- The last, tapering piece of a toy dinosaur's tail. It sways from an upright pivot and is the part most likely to poke a child or hit the floor first.
- Measured from the floor point under that pivot, in mm: the segment ahead is two shells that close round this piece. They offer upright holes, 3.2 in diameter, from flat faces at heights 85.1 and 78.9, each about 2.4 deep.
- The shells' round rim has an inner radius of 3.9 about height 82.3. It reaches 3 behind the pivot above and below, and 5 at the sides.
- Swing: 15° each way, free, with a stop at both ends.
- Room: up to 90 behind the pivot.
- The toy weighs 435 g and may fall 850 mm. EN 71-1 applies.
- Yearly need: 100,000.

A thin rigid point would snap or jab, so I make the tip from plasticised PVC, which bends away. A child can chew it, so the grade must be free of the phthalates that REACH limits to 0.1% in toys. It reaches 63 mm behind the pivot and tapers from 9.6 mm wide to a blunt end of about 2.4 mm.

It is one moulding, since the shells ahead close round it. Two upright 3 mm pegs stand on a small knuckle, with shoulders that leave 0.12 mm of float at each end. The knuckle's radius is 3.9 x cos 15° - 5 x sin 15° = 2.5 mm, so it touches the rim at the end of the swing.

A solid body would cool slowly and sink. A slot about 2.3 mm wide therefore runs up from below along the thick front part, where it is hidden. It leaves flanks of up to 3.5 mm and a roof of about 3 mm. The mould parts along the spine, and one slide forms the slot.

The model, in build123d:

```python
"""Tail tip."""

import math
from build123d import *

WALL = 1.6
ARM_PEG_D = 5
ARM_RING_CORD = 1.5
TAIL_SWING = 15
TAIL_WALL = 1.3
TAIL = [(26, (72, 13.6), (76, 10)), (24, (76.3, 9.8), (79.5, 7.8)), (31, (79.8, 7.5), (82.3, 5.2))]
TAIL_ROOT_RIM = (71.8, 14.6)
TAIL_RIMS = [(5.5, 8), (3.8, 6.5), (3.5, 6), (3, 5)]  # how far the rim behind each pivot reaches, on top and at the sides
TAIL_PEG_D, TAIL_SHOULDER_D, TAIL_BEARING, TAIL_FLOAT = 3, 4.6, 2.4, 0.12  # each peg runs in a pad of the wall
TIP = [(6.4, 87.3, 6.4, 77.7, 4.8, 2), (20, 86.8, 20, 78.8, 3.9, 2), (35, 85, 35, 79.4, 2.8, 2), (49, 82.8, 49, 78.9, 2, 2), (63, 79.8, 63, 77.4, 1.2, 2)]
TIP_FIN = [(9, 86, 0.3), (10, 87.8), (24, 88, 0.6), (24.5, 85, 0.3)]
TIP_GROOVE, TIP_GROOVE_W = [(9.5, 84.4), (22, 83.8), (37, 82.2)], 2.6  # cores it out from below
SIDE = Plane.XZ  # the side view: outlines in x and z, heights toward the toy's left
PLAN = Plane.XY


def slope(degrees):
    return math.tan(math.radians(degrees))


def rect(x0, x1, y0, y1, *r):
    return [(x0, y0, *r), (x1, y0, *r), (x1, y1, *r), (x0, y1, *r)]


def inset(outline, by):
    """The outline with every side moved inward."""
    points = [Vector(p[0], p[1]) for p in outline]
    hand = math.copysign(1, sum(a.cross(b).Z for a, b in zip(points, points[1:] + points[:1])))
    normals = [Vector(0, 0, hand).cross(b - a).normalized() for a, b in zip(points, points[1:] + points[:1])]
    moved = [p + (m + n) * (by / max(1 + m.dot(n), 0.3)) for p, m, n in zip(points, normals[-1:] + normals, normals)]
    return [(q.X, q.Y, *p[2:]) for q, p in zip(moved, outline)]


def stretches(points, outline):
    """The poles of a closed line that curves round each point. Where the outline gives a third figure, it runs straight and turns a corner of about that radius."""
    runs = []
    for p, q, a, b in zip(points, points[1:] + points[:1], outline, outline[1:] + outline[:1]):
        start = min(a[2] / math.dist(a[:2], b[:2]), 0.4) if len(a) > 2 else None
        end = 1 - min(b[2] / math.dist(a[:2], b[:2]), 0.4) if len(b) > 2 else None
        runs.append((p + (q - p) * (start or end or 0.5), p + (q - p) * (end or start or 0.5), start and end))
    poles = []
    for before, p, (start, end, straight) in zip(runs[-1:] + runs, points, runs):
        poles += [(before[1], p, start), *([(start, end)] if straight else [])]
    return poles


def loop(points, outline):
    return Wire([Edge.make_bezier(*poles) if len(poles) > 2 else Edge.make_line(*poles) for poles in stretches(points, outline)])


def height(top, p):
    """top is a height, or a sloping plane: (height at u and v, u, v, rise along u, rise along v)."""
    return top[0] + top[3] * (p[0] - top[1]) + top[4] * (p[1] - top[2]) if isinstance(top, tuple) else top


def pad(foot, top, crown=0, edge=0, wall=0, base=-2, waist=None, rounded=False, draft=1.5, at=SIDE):
    """A sculpted boss: it rises from its foot, by way of its waist, to a flat crown (an outline, or an inset).
    The last `edge` of its height is a bevel, or is rounded. With `wall` it is the room inside; a negative wall grows it."""
    def ring(outline, below, more=0):
        heights = [height(top, p) - d for p, d in zip(outline, below)]
        return [Vector(*p[:2], height(top, p) - d) for p, d in zip(inset(outline, more + slope(draft) * (max(heights) - max(base, 0))), below)]

    count, waist = len(foot), waist or foot
    depth = edge if isinstance(edge, list) else [edge] * count
    rings = [[Vector(*p[:2], base) for p in inset(foot, wall + slope(draft) * min(base, 0))]]
    rings.append(ring(waist, [d + wall * (0.4 if d else 1) for d in depth], wall))
    if edge:
        rings.append(ring(crown if isinstance(crown, list) else inset(waist, crown), [wall] * count, wall * (0.3 if rounded else 0.4)))
    if not rounded:
        return Solid.make_loft([at * loop(r, foot) for r in rings], ruled=True)
    low, belt, high = rings
    knee = [b + (b - a) * (0.9 * (c.Z - b.Z) / (b.Z - a.Z)) for a, b, c in zip(low, belt, high)]
    patches = [Face.make_bezier_surface([list(poles) for poles in net]) for band in ((low, belt), (belt, knee, high)) for net in zip(*(stretches(r, foot) for r in band))]
    return at * Solid(Shell([*patches, Face(loop(low, foot)), Face(loop(high, foot))]))


def hull(rows, wall=0, past=2.0, span=None, draft=2, count=24):
    """The left half of a trunk, reaching `past` the seam. A row is (back x, z, belly x, z, half width, fullness).
    With `wall` it is the room inside; two walls taper from one to the other over `span`, the rows that it covers."""
    def between(t):
        k = max(min(int(t), len(rows) - 2), 0)
        t -= k
        beyond = lambda a, b: [2 * u - v for u, v in zip(a, b)]
        four = (rows[k - 1] if k else beyond(rows[0], rows[1]), rows[k], rows[k + 1], rows[k + 2] if k + 2 < len(rows) else beyond(rows[-1], rows[-2]))
        return [b + t * (c - a + t * (2 * a - 5 * b + 4 * c - d + t * (3 * (b - c) + d - a))) / 2 for a, b, c, d in zip(*four)]

    def section(less, ax, az, bx, bz, width, fullness):
        back, belly = Vector(ax, az), Vector(bx, bz)
        way, half, first = (back - belly).normalized(), (back - belly).length / 2 - less, math.cos(math.pi / 16)
        turns = [(k + 0.5) * math.pi / 8 for k in range(8)]
        arch = [(math.copysign((abs(math.cos(t)) / first) ** (2 / fullness), math.cos(t)), (width - less) * (math.sin(t) / first) ** (2 / fullness)) for t in turns]
        poles = [(back + belly) / 2 + way * (s * (half - slope(draft) * y)) + Vector(0, 0, y) for s, y in [(1, -past), *arch, (-1, -past)]]
        return SIDE * Wire([Edge.make_bspline(poles, [0, 0, *range(9), 8, 8], 2), Edge.make_line(poles[-1], poles[0])])

    (start, end), (first_wall, last_wall) = span or (0, len(rows) - 1), wall if isinstance(wall, tuple) else (wall, wall)
    steps = [k / (count - 1) for k in range(count)]
    return Solid.make_loft([section(first_wall + (last_wall - first_wall) * f, *between(start + (end - start) * f)) for f in steps])


def prism(outline, h0, h1, draft=0.7, at=SIDE):
    """A straight-sided block that narrows from h0 to h1."""
    ends = ((outline, h0), (inset(outline, slope(draft) * abs(h1 - h0)), h1))
    return Solid.make_loft([at * Wire.make_polygon([(*p[:2], h) for p in points]) for points, h in ends], ruled=True)


def turned(profile, centre=(0, 0), at=PLAN):
    """A round body from its profile of (radius, height)."""
    return at * (Pos(*centre) * Solid.revolve(Face(Wire.make_polygon([(r, 0, h) for r, h in profile])), 360, Axis.Z))


def block(x0, x1, y0, y1, z0, z1):
    return Solid.make_box(x1 - x0, y1 - y0, z1 - z0, Plane((x0, y0, z0)))


def right_side():
    return block(-200, 250, 0, 100, -50, 250)


def socket_skin(k):
    """How high the outside of the k-th socket lies, over and under its pivot."""
    middle, radius, _ = tail_socket(k)
    length, front, _ = TAIL[k - 1] if k else (18, (69, 16.2), TAIL_ROOT_RIM)
    back = TAIL_RIMS[k][1] / length * 0.75
    return [(middle + way * radius) * (1 - back) + (front[0] + way * front[1]) * back for way in (1, -1)]


def tail_socket(k):
    """The middle and radius of the rim that the k-th knuckle sits in, and its wall."""
    return (*TAIL[k - 1][2], TAIL_WALL) if k else (*TAIL_ROOT_RIM, WALL)


def knuckle_radius(k):
    """So thick that it meets the rim in front of it at the end of its swing."""
    middle, radius, wall = tail_socket(k)
    return (radius - wall) * math.cos(math.radians(TAIL_SWING)) - TAIL_RIMS[k][1] * math.sin(math.radians(TAIL_SWING))


def tail_front(k):
    """Where the k-th segment widens, clear of the rim in front of it: on top and at the sides."""
    return TAIL_RIMS[k][0] + 1.2, TAIL_RIMS[k][1] + tail_socket(k)[1] * slope(TAIL_SWING) + 0.5


def knuckle(k, wall=0):
    r, nose = knuckle_radius(k) - wall, min(3.6, knuckle_radius(k) + 0.4) - wall
    along = Plane((0, 0, tail_socket(k)[0]), x_dir=(0, 1, 0), z_dir=(1, 0, 0))
    return turned([(0, -nose - 0.1 * r), (0.2 * r, -nose - 0.1 * r), (0.6 * r, -nose), (r, 0.5), (r, tail_front(k)[1] + 1 + wall), (0, tail_front(k)[1] + 1 + wall)], at=along)


def pivot_pegs(k):
    """The two upright pegs on a knuckle, with a shoulder under each."""
    top, bottom = socket_skin(k)
    r, shoulder = TAIL_PEG_D / 2, min(TAIL_SHOULDER_D / 2, knuckle_radius(k) - 0.3)
    high, low = top - TAIL_BEARING - TAIL_FLOAT, bottom + TAIL_BEARING + TAIL_FLOAT
    return turned([(0, bottom + 0.3), (r, bottom + 0.3), (r, low), (shoulder, low), (shoulder, high), (r, high), (r, top - 0.1), (0, top - 0.1)])


def tip_groove():
    start, end, floor = TIP_GROOVE[0][0], TIP_GROOVE[-1][0], 60
    slot = prism(rect(start - 0.6, end + 0.6, -TIP_GROOVE_W / 2 - 0.4, TIP_GROOVE_W / 2 + 0.4), floor, 86, 1.5, PLAN)
    return slot & prism([(start - 2, floor), (start - 2, TIP_GROOVE[0][1]), *TIP_GROOVE[1:-1], (end + 2, TIP_GROOVE[-1][1]), (end + 2, floor)], -5, 5, 0)


def o_ring(bore, cord):
    with BuildPart() as ring:
        Torus((bore + cord) / 2, cord / 2)
    return ring.part


def make_shoulder_ring():
    return o_ring(ARM_PEG_D, ARM_RING_CORD)


ring = make_shoulder_ring()

last = len(TAIL)
with BuildPart() as tip:
    add(hull(TIP, past=0.6, count=9) & prism(rect(TIP[0][0], 80, 70, 95), -1, 8, 1.5))
    add(pad(TIP_FIN, 1.1, base=-0.4, draft=4))
    add(right_side(), mode=Mode.SUBTRACT)
    mirror(about=Plane.XZ)
    add([knuckle(last), pivot_pegs(last)])
    add(tip_groove(), mode=Mode.SUBTRACT)

result = tip.part
```
